- Upper arm of a toy robot, between shoulder and forearm. The child poses it by hand.
- Datum: the shoulder pin, which runs front to back.
- The elbow pin lies 16 mm below and runs sideways. Both pins are 4.8 mm, with ribs of 5.0 mm that hold by friction in a 4.9 mm hole, 6 mm collars and 5.7 mm lips.
- A 4.8 mm cross axle for add-ons must pass 8 mm below the datum, parallel to the shoulder pin.
- The shoulder's flat face is 4.1 mm behind the arm's middle.
- The forearm turns on the elbow pin, from 4.1 mm outboard of the arm's middle outward. Its end is round, 3.7 mm in radius, and it must rise to level both forward and back.
- It should look like a rounded, muscular arm from outside.
- Load: 6 mN m at the shoulder with 10 g in the hand; the pins slip at 13.
- 100,000 a year, one shape for left and right.

The two pins cross at right angles, so this is a small block with a separate eye below it, moulded in ABS.

The shoulder pin's hole and the axle hole share an oval body, 16.2 mm long and 7.8 mm thick, which bulges 8.2 mm outward for the look of an arm. A 5.6 mm thick neck joins it to the elbow's eye.

The forearm limits the bulge. Raised level, its upper edge lies 12.3 mm below the datum. The oval has drawn in to about 11.8 mm where the two pass, so 0.5 mm is left.

Pin holes are 4.9 mm with 6.2 mm recesses. Strength is no concern: 13 N mm on the 7 x 5.6 mm neck is about 0.4 MPa.

A solid bulge would sink as it cools, so a 3.6 mm core hollows it from outside, between the two holes. The mould parts through the arm's middle. Two more side cores meet in the elbow's eye.

CAD program (CadQuery, mm):

```python
"""Upper arm. X down the arm, Y outward: an oval body with a pin hole and an axle hole, and on a neck below it the elbow's eye."""

import math
import cadquery as cq

U = 8
WIDE = 7.4
THICK = 7.8
HOLE, BORE, BORE_DEEP = 4.9, 6.2, 0.8
CROSS = 4.7
CROSS_RIB = 1.9
DRAFT = 0.7
EYE = WIDE / 2
ARM_OVAL, ARM_OVAL_AT, ARM_NECK, ARM_CORE = (8.1, 5.9), (4.1, 2.3), 5.6, 3.6  # half axes and middle of the upper arm's round body


def turned(*profile):
    """A solid of revolution about Z through (radius, z) points."""
    return cq.Workplane("XZ").polyline(profile).close().revolve(360, (0, 0, 0), (0, 1, 0))


def pin_hole(thick=THICK):
    """A pin hole, counterbored at both ends, centred on z = 0."""
    top = [(HOLE / 2, thick / 2 - BORE_DEEP), (BORE / 2 - 0.02, thick / 2 - BORE_DEEP), (BORE / 2, thick / 2), (0, thick / 2)]
    return turned(*[(r, -z) for r, z in top[::-1]], *top)


def cross_hole(thick=THICK, across=CROSS):
    """The cross axle's hole, centred on z = 0. It has a lead-in at both ends, and grips over 6.2 mm at most."""
    grip = min(thick, THICK) / 2 - BORE_DEEP
    hole = cq.Workplane("XY").box(U, CROSS_RIB, thick).intersect(cq.Workplane("XY").cylinder(thick, across / 2))
    # the other two ribs have room
    ribs = (
        cq.Workplane("XY", origin=(0, 0, -thick / 2))
        .polyline([(-CROSS_RIB / 2, 2.25), (-0.5, HOLE / 2), (0.5, HOLE / 2), (CROSS_RIB / 2, 2.25), (CROSS_RIB / 2, -2.25), (0.5, -HOLE / 2), (-0.5, -HOLE / 2), (-CROSS_RIB / 2, -2.25)])
        .close()
        .extrude(thick)
    )
    hole = hole.union(ribs)
    for way in (1, -1):
        hole = hole.union(turned((0, way * grip), (2.55, way * grip), (2.65, way * thick / 2), (0, way * thick / 2)))
    return hole


def drafted(wide, long, z0, z1, at=(0, 0), draft=DRAFT):
    """A block of that size at z0, which narrows toward z1."""
    less = 2 * abs(z1 - z0) * math.tan(math.radians(draft))
    return (
        cq.Workplane("XY", origin=(*at, z0))
        .rect(wide, long)
        .workplane(offset=z1 - z0)
        .rect(wide - less, long - less)
        .loft(ruled=True)
    )


def post(across, z0, z1, draft=DRAFT):
    """A round boss or core of that diameter at z0, which narrows toward z1."""
    return turned((0, z0), (across / 2, z0), (across / 2 - abs(z1 - z0) * math.tan(math.radians(draft)), z1), (0, z1))


def along_y(body, x):
    """The body with its Z axis laid along Y, at that x."""
    return body.rotate((0, 0, 0), (1, 0, 0), -90).translate((x, 0, 0))


oval = (
    cq.Workplane("XY", origin=(*ARM_OVAL_AT, 0))
    .ellipseArc(*ARM_OVAL, 180, 360, startAtCurrent=False)
    .close()
    .revolve(360, (0, 0, 0), (1, 0, 0))
    .intersect(cq.Workplane("XY").box(4 * U, 4 * U, THICK))
)

arm = (
    cq.Workplane("XY")
    .center(U / 2, 0)
    .slot2D(U + THICK - 0.1, THICK - 0.1)
    .extrude(THICK / 2, taper=DRAFT)
    .mirror("XY", union=True)
    .union(oval)
    .union(along_y(cq.Workplane("XY").cylinder(THICK, EYE), 2 * U))
)
for way in (1, -1):
    arm = arm.union(drafted(ARM_NECK, WIDE - 0.4, 0, way * ARM_NECK / 2, at=(1.5 * U, 0), draft=2))
    arm = arm.cut(drafted(U / 2, HOLE - 0.3, way * THICK / 2, way * (THICK / 2 - 0.6), at=(U / 4, 0)))  # the pin hole's mouth is drawn out

result = (
    arm.cut(pin_hole())
    .cut(along_y(pin_hole(), 2 * U))
    .cut(cross_hole().translate((U, 0, 0)))
    .cut(along_y(post(ARM_CORE, 1.5 * U, HOLE / 2 + 0.5), U / 2))
)
```
